Design the top tier of a small robot's body: its face, and the housing for its controller. The origin is the middle of the underside, with x to the robot's left, y back and z up.

It stands on a tier of 104 x 84 mm with R5 corners and 2 mm walls, whose tongues rise 2.4 mm inside. They stand 0.3 mm off the walls and are 1.4 mm thick: one along each side wall, from y -30 to 30, and two each at the front and back, from x ±30 to ±40. Four M3 x 40 screws at x ±24, y ±36.5 are driven from above, and 36 mm of each must reach below the head.

The lid is a plate 92.4 x 81.4 x 2.4, centred at x 4.5, with its underside at z 47.6. Its M3 screws are at x -38.5 and 47.5, y ±37.5. The boards and plugs hang 36 mm below it.

On the left, a USB-B socket is centred at y 17.1, z 36.4, and its nose reaches x 49.4. A barrel jack is centred at y -13.4, z 35.3; its plug has a 12 mm grip. Both sockets lift out with the lid.

An infrared receiver behind the right half of the face looks forward. Indoor use, handled by pupils; 50 a year.

The lid's plate is narrower than the body and sits toward the left, so I slope the right wall inward over the top 9 mm. The lid lies in a rebate behind a 1 mm rim, and a notch in the back lets a nail under it.

The head is printed in PLA, upright, with 2 mm walls. The two lid inserts on the left sit in corner columns. Those beside the slope have no corner below them, so they sit on corbels that grow from the walls at 45° and need no support. At the bottom, 4 mm lugs take the long screws' heads and leave the 36 mm asked for.

Two 20 mm eyes make the face, and the receiver looks through the right one. The ports are 13 x 12 for USB and 13 x 13 for the jack. The USB nose is only 0.6 mm from the wall, so I thin the wall to 1 mm above that port; the lid can then come out askew.

The model, in CadQuery:

```python
"""Head."""

import math
import cadquery as cq

SEAM = 0.3  # chamfer on each tier's lower edge
M3_HOLE = 3.4
INSERT_D = 4.0
INSERT_HOLE_L = 7.5
WIDTH, DEPTH, CORNER_R, WALL = 104.0, 84.0, 5.0, 2.0
BASE_H, SPACER_H, HEAD_H = 38.0, 30.0, 50.0
HEAD_Z = BASE_H + SPACER_H
TOP_Z = HEAD_Z + HEAD_H
SCREW_INSET, COLUMN_R = 4.5, 4.5
CORNER_X, CORNER_Y = WIDTH / 2 - SCREW_INSET, DEPTH / 2 - SCREW_INSET
TIER_X = 24.0
TIER_Y = 36.5
EYE_D, EYE_X, EYE_Z = 20.0, 21.0, 92.5
BEVEL = 9.0
LID_T, RIM = 2.4, 1.0  # the lid lies inside the head's rim
LID_BOSS_H, HEAD_BOSS_H = 9.0, 4.0
NAIL_NOTCH = (14.0, 3.8)  # in the back of the rim
LID_SCREWS = [(x, y) for x in (-WIDTH / 2 + BEVEL + SCREW_INSET, CORNER_X) for y in (-CORNER_Y, CORNER_Y)]
STANDOFF_H = 4.2
USB_PORT, JACK_PORT = (13.0, 12.0), (13.0, 13.0)  # for a USB-B plug, and a 5.5 mm barrel plug with a grip of up to 12
PCB_T = 1.6
USB_Y = 38.1
USB_SIZE = (16.0, 12.0, 10.9)
BARREL_Y = 7.62
BARREL_AXIS = 6.5
UNO_Y = -21.0
UNO_Z = TOP_Z - LID_T - STANDOFF_H
SIDES = (1, -1)  # the robot's left, then its right


def grid(pitch, middle=(0, 0)):
    """The four corners of a hole pattern."""
    return [(middle[0] + i * pitch[0] / 2, middle[1] + j * pitch[1] / 2) for i in (-1, 1) for j in (-1, 1)]


TIER_SCREWS = grid((2 * TIER_X, 2 * TIER_Y))


def tier_columns():
    """Sections of the four columns that the tier screws pass through."""
    return (
        cq.Sketch()
        .push(TIER_SCREWS)
        .circle(COLUMN_R)
        .reset()
        .push(grid((2 * TIER_X, 2 * TIER_Y + COLUMN_R)))
        .rect(2 * COLUMN_R, COLUMN_R)
        .reset()
        .clean()
    )


def head_outline(drawn_in, inset, z=0):
    """A section of the head at z, with its bevelled side drawn in, and all its sides by inset."""
    return (
        cq.Sketch()
        .rect(WIDTH - drawn_in - 2 * inset, DEPTH - 2 * inset)
        .vertices()
        .fillet(CORNER_R - inset)
        .reset()
        .moved(cq.Location((drawn_in / 2, 0, z)))
    )


def head_block(inset, height):
    """The head's outside, or the room within it. The corner radius runs on up the bevel."""
    knee = HEAD_H - BEVEL - inset * math.tan(math.pi / 8)
    bevelled = (
        cq.Workplane("XY")
        .placeSketch(*[head_outline(z - knee, inset, z) for z in (knee, height)])
        .loft(ruled=True)
    )
    return cq.Workplane("XY").placeSketch(head_outline(0, inset)).extrude(knee).union(bevelled)


lid_z = HEAD_H - LID_T

# Corner columns for two of the lid's inserts
column = 2 * (SCREW_INSET + COLUMN_R)
corner_columns = (
    cq.Workplane("XY")
    .pushPoints([(WIDTH / 2, -DEPTH / 2), (WIDTH / 2, DEPTH / 2)])
    .rect(column, column)
    .extrude(lid_z)
    .edges("|Z")
    .fillet(COLUMN_R)
)
room = head_block(WALL, lid_z).cut(corner_columns)
head = head_block(0, HEAD_H).faces("<Z").edges().chamfer(SEAM).cut(room)

# Lugs under the heads of the tier screws
head = (
    head.union(cq.Workplane("XY").placeSketch(tier_columns()).extrude(HEAD_BOSS_H))
    .copyWorkplane(cq.Workplane("XY", origin=(0, 0, HEAD_BOSS_H)))
    .pushPoints(TIER_SCREWS)
    .cskHole(M3_HOLE, M3_HOLE + 2 * SEAM, 90, depth=HEAD_BOSS_H)
)

# Corbels under the two lid screws beside the bevel
reach = SCREW_INSET + COLUMN_R - WALL
corbel = (
    cq.Workplane("YZ", origin=(LID_SCREWS[0][0], DEPTH / 2 - WALL, lid_z))
    .polyline([(0, 0), (-reach, 0), (-reach, -LID_BOSS_H), (0, -LID_BOSS_H - reach)])
    .close()
    .extrude(COLUMN_R, both=True)
)
head = head.union(corbel).union(corbel.mirror("XZ"))

# Rebate for the lid
head = head.cut(cq.Workplane("XY").placeSketch(head_outline(BEVEL, RIM, lid_z)).extrude(LID_T))

# A nail gets under the lid through this notch
head = head.cut(
    cq.Workplane("XY", origin=(BEVEL / 2, DEPTH / 2, HEAD_H - NAIL_NOTCH[1]))
    .box(NAIL_NOTCH[0], 2 * WALL, NAIL_NOTCH[1], centered=(True, True, False))
)

# Holes for the inserts
head = (
    head.copyWorkplane(cq.Workplane("XY", origin=(0, 0, lid_z)))
    .pushPoints(LID_SCREWS)
    .cskHole(INSERT_D, INSERT_D + 2 * SEAM, 90, depth=INSERT_HOLE_L)
)

eyes = (
    cq.Workplane("XZ", origin=(0, -DEPTH / 2, 0))
    .pushPoints([(side * EYE_X, EYE_Z - HEAD_Z) for side in SIDES])
    .circle(EYE_D / 2)
    .extrude(-WALL)
)
head = head.cut(eyes)

# Ports, each centred on its socket: the controller's USB-B and its barrel jack
usb_z, jack_z = (UNO_Z - PCB_T - axis - HEAD_Z for axis in (USB_SIZE[2] / 2, BARREL_AXIS))
for y, z, port in ((UNO_Y + USB_Y, usb_z, USB_PORT), (UNO_Y + BARREL_Y, jack_z, JACK_PORT)):
    head = head.cut(cq.Workplane("YZ", origin=(WIDTH / 2, y, z)).rect(*port).extrude(-WALL))

# Above its port the wall is as thin as the rim, so that the USB socket passes when the lid is lifted askew
head = head.cut(
    cq.Workplane("XY", origin=(WIDTH / 2 - WALL, UNO_Y + USB_Y, usb_z))
    .box(2 * (WALL - RIM), USB_PORT[0], lid_z - usb_z, centered=(True, True, False))
)

result = head
```
